- Carries a front wheel of a six-wheeled robot, from a rocking hub to the wheel's axle. 200 a year.
- Datum: the hub's axis. The hub has a 30 mm spigot, 4 mm long, a 52 mm face, four M6 bolts on a 40 mm circle, at 45° to the level, a 6 mm dowel 21 mm behind the axis and an M4 screw 21 mm ahead of it.
- Axle: 285 mm ahead, 30 mm below; M12 with upright 10 mm flats. An M4 screw 22 mm behind it locks it. The wheel must drop out downward, its cable still attached.
- M4 threads for cable clips and covers, ahead/below: 201/30, 147/24, 171/18, 75/8 and 34/4.
- Load: up to 667 N upward on the wheel, 46 mm outboard of the arm's outer face; motor torque 11 N m.
- Salt, grit and spray.

The wheel stands beside the arm, so the load twists it as well as bending it. A 9.53 mm plate of 6061-T6 takes both, and one flat outline serves left and right. Laser cutting gives the outline and the dropout; the 30 mm register and the holes are milled afterwards, because they align the wheel. Anodising resists the salt.

The arm tapers from 58 mm high at the hub to 38 mm at the axle, as the bending moment falls. Two slots, 16 mm wide, save weight and lie between the threads, so that every screw has solid plate.

The narrowest place is at the front slot. There 667 N × 51 mm = 34 N m of twist on two 12.6 mm strips gives about 66 MPa of shear, less than half of what the alloy bears.

The dropout is 10.2 mm wide and open below. The ground's force pushes the axle up into it, and its sides help to hold the motor's torque.

The part in FreeCAD (millimetres):

```python
"""Front arm."""

import math
import FreeCAD as App
import Part
from FreeCAD import Vector

BOTH = (1, -1)


def ring_of(radius, count, start=0):
    """Evenly spaced points on a circle."""
    return [polar(radius, start + 360 * k / count) for k in range(count)]


def polar(radius, angle, centre=(0, 0)):
    return centre[0] + radius * math.cos(math.radians(angle)), centre[1] + radius * math.sin(math.radians(angle))


ARM_PLATE = 9.53
CLEAR = {3: 3.4, 4: 4.5, 5: 5.5, 6: 6.6, 12: 12.3, 16: 16.2, 22: 22.3}
TYRE_D = 200
FRONT_AXLE = (-270, TYRE_D / 2)
ROCKER_PIVOT = (15, 130)
ARM_BOSS_R = 29
ARM_END_R = 19
ARM_WINDOW = 16
ARM_COVER_SCREWS = [(-156, 112), (-60, 122)]
HOUSING_SIDE_SCREW = (-19, 126)
AXLE_PLATE_REACH = 22
SLOT_PLAY = 0.2
AXLE_THREAD = 12
AXLE_FLATS = 10
PIVOT_PILOT = 30
PIVOT_SCREWS = ring_of(20, 4, 45)
ROCKER_DOWEL = [(21, 0)]
ROCKER_KEEPER = [(-21, 0)]
DOWEL_D = 6
FRONT_CLIPS = [((-186, 100), 96), ((-132, 106), 96)]


def bore(points, d, start, end):
    """Round holes at points of a plane, between two distances from it."""
    return [Part.makeCylinder(d / 2, end - start, Vector(u, v, start)) for u, v in points]


def link(a, radius_a, b, radius_b):
    """Two circles and the tangents between them."""
    heading = math.degrees(math.atan2(b[1] - a[1], b[0] - a[0]))
    spread = math.degrees(math.acos((radius_a - radius_b) / math.dist(a, b)))
    a1, a2, b1, b2 = (Vector(*polar(r, heading + s * spread, c), 0) for c, r in ((a, radius_a), (b, radius_b)) for s in BOTH)
    outline = [
        Part.Arc(a1, Vector(*polar(radius_a, heading + 180, a), 0), a2),
        Part.LineSegment(a2, b2),
        Part.Arc(b2, Vector(*polar(radius_b, heading, b), 0), b1),
        Part.LineSegment(b1, a1),
    ]
    return Part.Face(Part.Wire([curve.toShape() for curve in outline]))


def about(centre, points):
    return [(centre[0] + u, centre[1] + v) for u, v in points]


def seen_from(centre, points):
    return [(u - centre[0], v - centre[1]) for u, v in points]


def dropout():
    """Takes the axle's flats, and with them the motor's torque.

    Open below, so that a wheel comes out with its nut, cable and plug.
    """
    radius = (AXLE_THREAD + SLOT_PLAY) / 2
    half = (AXLE_FLATS + SLOT_PLAY) / 2
    rise = math.sqrt(radius**2 - half**2)
    jaw = [(half, rise), (half, 4 - ARM_END_R), (half + 4, -4 - ARM_END_R)]
    top = Part.Arc(Vector(half, rise, 0), Vector(0, radius, 0), Vector(-half, rise, 0)).toShape()
    sides = Part.makePolygon([Vector(-u, v, 0) for u, v in jaw] + [Vector(u, v, 0) for u, v in jaw[::-1]])
    return Part.Face(Part.Wire([top] + sides.Edges))


def pilot_bore(centre, d):
    """A register through an arm, with a lead-in on both faces."""
    x, y = centre
    return [
        Part.makeCylinder(d / 2, ARM_PLATE, Vector(x, y, 0)),
        Part.makeCone(d / 2 + 0.4, d / 2, 0.4, Vector(x, y, 0)),
        Part.makeCone(d / 2, d / 2 + 0.4, 0.4, Vector(x, y, ARM_PLATE - 0.4)),
    ]


FRONT_END = seen_from(ROCKER_PIVOT, [FRONT_AXLE])[0]
FRONT_PLATE_SCREW = about(FRONT_END, [(AXLE_PLATE_REACH, 0)])
FRONT_TAPS = seen_from(ROCKER_PIVOT, [at for at, _ in FRONT_CLIPS] + ARM_COVER_SCREWS + [HOUSING_SIDE_SCREW])


def window_along(end, start, stop):
    """A lightening slot between two shares of the way from the pivot to an arm's end."""
    near, far = ((end[0] * share, end[1] * share) for share in (start, stop))
    return link(near, ARM_WINDOW / 2, far, ARM_WINDOW / 2)


thickness = Vector(0, 0, ARM_PLATE)
arm = link((0, 0), ARM_BOSS_R, FRONT_END, ARM_END_R).extrude(thickness)
for a, b in ((0.32, 0.46), (0.76, 0.84)):
    arm = arm.cut(window_along(FRONT_END, a, b).extrude(thickness))
arm = arm.cut(dropout().extrude(thickness).translated(Vector(*FRONT_END, 0)))

holes = pilot_bore((0, 0), PIVOT_PILOT)
holes += bore(PIVOT_SCREWS, CLEAR[6], 0, ARM_PLATE)
holes += bore(ROCKER_DOWEL, DOWEL_D, 0, ARM_PLATE)
holes += bore(ROCKER_KEEPER + FRONT_PLATE_SCREW, CLEAR[4], 0, ARM_PLATE)
holes += bore(FRONT_TAPS, 4, 0, ARM_PLATE)
for hole in holes:
    arm = arm.cut(hole)

result = arm.removeSplitter()
Part.show(result)
```
